Owners lift this dust bin out of a robot and should see how full it is; it must hold at least 0.2 litres. From the robot's centre on the floor (y to the tail), it drops into a well of 140.8 x 55.8 mm centred on y 42.5, rests at z 26.5 and takes a lid at z 75. Two finger wells of 19.6 x 29.6 mm hang 10 mm down from the lid, and a rib under it reaches down to z 69 just ahead of the filter. In front, a spout 54 mm wide, z 42.4 to 60.6, swings in by up to 9 mm; a foam ring round it, 68 x 31 mm, z 36 to 67, presses on the bin. Behind, air leaves through a foam ring with a hole of 108 x 32 mm, z 34 to 66. Inside stands a filter 124 mm wide and 8 mm thick, its top at z 72 and its rear face at y 65.85, with a foam ring 3 mm thick behind it. Below, a rubber flap of 18.2 x 20.2 mm centred on y 47 covers the emptying hole. Suction is 0.06 bar. Yearly need: 100,000.

Seeing the dust and surviving a drop both point to clear polycarbonate, moulded as an open box. It is 140 x 55 x 48.5 mm with 1.8 mm walls, and has about 0.24 litres ahead of the filter with its lid on. The walls lean in by 0.6 degrees, which frees the box from its tool and eases it past the foam in its well.

The inlet is 56 x 20.4 mm, about 1 mm clear of the swinging spout on each side, and leaves the foam ring round the spout at least 5 mm of wall to seal on. The outlet matches the hole of the foam ring behind it. Both lie across the pull and need slides. Short ribs at each end hold the filter's foot, up to z 46.5, and the lid's rib holds its top. That leaves 1.9 to 2.3 mm for its foam ring, a squeeze of about a quarter to three eighths. The hole in the floor is 15 x 14.8 mm, so the flap overlaps it by at least 1.6 mm and suction draws it shut.

The part in CadQuery (millimetres):

```python
"""Bin."""

import cadquery as cq

DRAFT = 0.6  # degrees, on walls and ribs along the pull; the holes have none
SIDES = (1, -1)

PORT = (10, 36, 58)
BIN_X, BIN_Y, BIN_Z = 70, (15, 70), (26.5, 75)  # the box's outside: half width, ends in y, ends in z
INTAKE, SCREEN = (28, 41.2, 61.6), (54, 34, 66)  # the bin's inlet and outlet: half width, z0, z1


def bin_block(inset=0.0):
    """The bin's outline at the rim, drawn in by the inset and extruded down to the floor with draft."""
    plan = (
        cq.Sketch()
        .rect(2 * (BIN_X - inset), BIN_Y[1] - BIN_Y[0] - 2 * inset)
        .vertices()
        .fillet(5 - inset)
    )
    return (
        cq.Workplane("XY", origin=(0, sum(BIN_Y) / 2, BIN_Z[1]))
        .placeSketch(plan)
        .extrude(BIN_Z[0] + inset - BIN_Z[1], taper=DRAFT)
    )


def ribs(x0, x1, y0, y1):
    """A drafted rib on each side, sized at its root."""
    return (
        cq.Workplane("XY", origin=(0, 0, BIN_Z[0] + 1))
        .pushPoints([(s * (x0 + x1) / 2, (y0 + y1) / 2) for s in SIDES])
        .rect(x1 - x0, y1 - y0)
        .extrude(19, taper=DRAFT)
    )


def wall_hole(size, y, depth):
    """A rounded window from y, cut along -y."""
    w, z0, z1 = size
    return (
        cq.Workplane("XZ", origin=(0, y, (z0 + z1) / 2))
        .rect(2 * w, z1 - z0)
        .extrude(depth)
        .edges("|Y")
        .fillet(2)
    )


FILTER_Y = (BIN_Y[1] - 12.15, BIN_Y[1] - 4.15)
FILTER_X = 62

port_y0, port_y1 = PORT[1] + 4.5, PORT[2] - 2.7
port_hole = (
    cq.Workplane("XY", origin=(0, (port_y0 + port_y1) / 2, BIN_Z[0]))
    .rect(2 * (PORT[0] - 2.5), port_y1 - port_y0)
    .extrude(1.8)
    .edges("|Z")
    .fillet(1)
)

result = (
    bin_block()
    .cut(bin_block(1.8))
    .union(ribs(FILTER_X - 3, BIN_X - 1.2, FILTER_Y[0] - 2.1, FILTER_Y[0] - 0.1))
    .union(ribs(FILTER_X + 0.2, FILTER_X + 2.2, FILTER_Y[0] - 1, BIN_Y[1] - 1.4))
    .cut(wall_hole(INTAKE, BIN_Y[0] + 3, 58))
    .cut(wall_hole(SCREEN, BIN_Y[1] - 3, -63))
    .cut(port_hole)
)
```
